Users read and set a vacuum station at a small controller in its front. This part is the controller's face and carries its circuit board. All positions are from its middle, seen from the front.
- It closes an opening that runs 50.75 mm left, 53.25 mm right and 53 mm up and down. The next panel starts 53.45 mm to the right. Room elsewhere: 65 mm.
- M3 threads in the housing: ±46 mm across, ±60 mm up and down.
- The board, 96 x 100 mm, lies 12 mm behind the panel's back and has M3 holes at ±44 and ±46 mm. Board and panel go in as one unit.
- On the board: a display with 64 x 16 mm to be seen, 25 mm up; four keys of 11 x 9 mm at ±10.5 mm, 11.5 and 32.5 mm down; a 3 mm lamp, 19 mm down.
- A 0.5 mm film is stuck on the front and needs a flat face.
- Yearly need: 500, no dedicated tools.

The face must carry the board, let the controls through and stay flat for the film. I laser cut it from 2 mm 5052-H32 aluminium and leave it bare; it needs no bends.

The board hangs on four standoffs clinched into 4.2 mm holes. They end flush with the front, so the film covers them and the board's fixings don't show. A push on a key goes through the board and standoffs into the panel, and from there to the housing.

Each key opening is 12 x 10 mm, which leaves 0.5 mm round the key so it can't rub. The lamp's hole is 3.4 mm. The display's window is cut to the 64 x 16 mm that has to be seen.

The outline, 106.1 x 128.5 mm, laps the opening by 11 mm above and below and by 2.3 mm on the left, and stays 0.4 mm from the next panel. The mounting holes are 4 mm for M3, to allow for the housing's errors.

The part in build123d (millimetres):

```python
"""Controller panel."""

from build123d import *

CUT = Mode.SUBTRACT
CLINCH_HOLE = 4.2
RACK_W = 106.5
RACK_H = 128.5
PANEL_T = 2
WINDOW = (64, 16)
WINDOW_Y = 25
KEY = (11, 9)
LAMP_Y = -19


def corners(dx, dy, place=Pos()):
    return [place * Pos(i * dx / 2, j * dy / 2) for i in (-1, 1) for j in (-1, 1)]


PANEL_HOLES, BOARD_HOLES, KEYS = corners(92, 120), corners(88, 92), corners(21, 21, Pos(0, -22))


def rod(d, z0, z1, mode=Mode.ADD):
    with Locations((0, 0, (z0 + z1) / 2)):
        Cylinder(d / 2, abs(z1 - z0), mode=mode)


def bore(d, z0, z1):
    rod(d, z0, z1, CUT)


def rack_plate(t, controls):
    with BuildPart() as plate:
        with BuildSketch():
            RectangleRounded(RACK_W - 0.4, RACK_H, 1)
            with Locations(PANEL_HOLES):
                Circle(2, mode=CUT)
            if controls:
                with Locations((0, WINDOW_Y)):
                    RectangleRounded(*WINDOW, 1, mode=CUT)
                with Locations(KEYS):
                    RectangleRounded(KEY[0] + 1, KEY[1] + 1, 1, mode=CUT)
                with Locations((0, LAMP_Y)):
                    Circle(1.7, mode=CUT)
        extrude(amount=t)
    return plate.part


with BuildPart() as panel:
    add(rack_plate(PANEL_T, True))
    with Locations(BOARD_HOLES):
        bore(CLINCH_HOLE, 0, PANEL_T)

result = panel.part
```
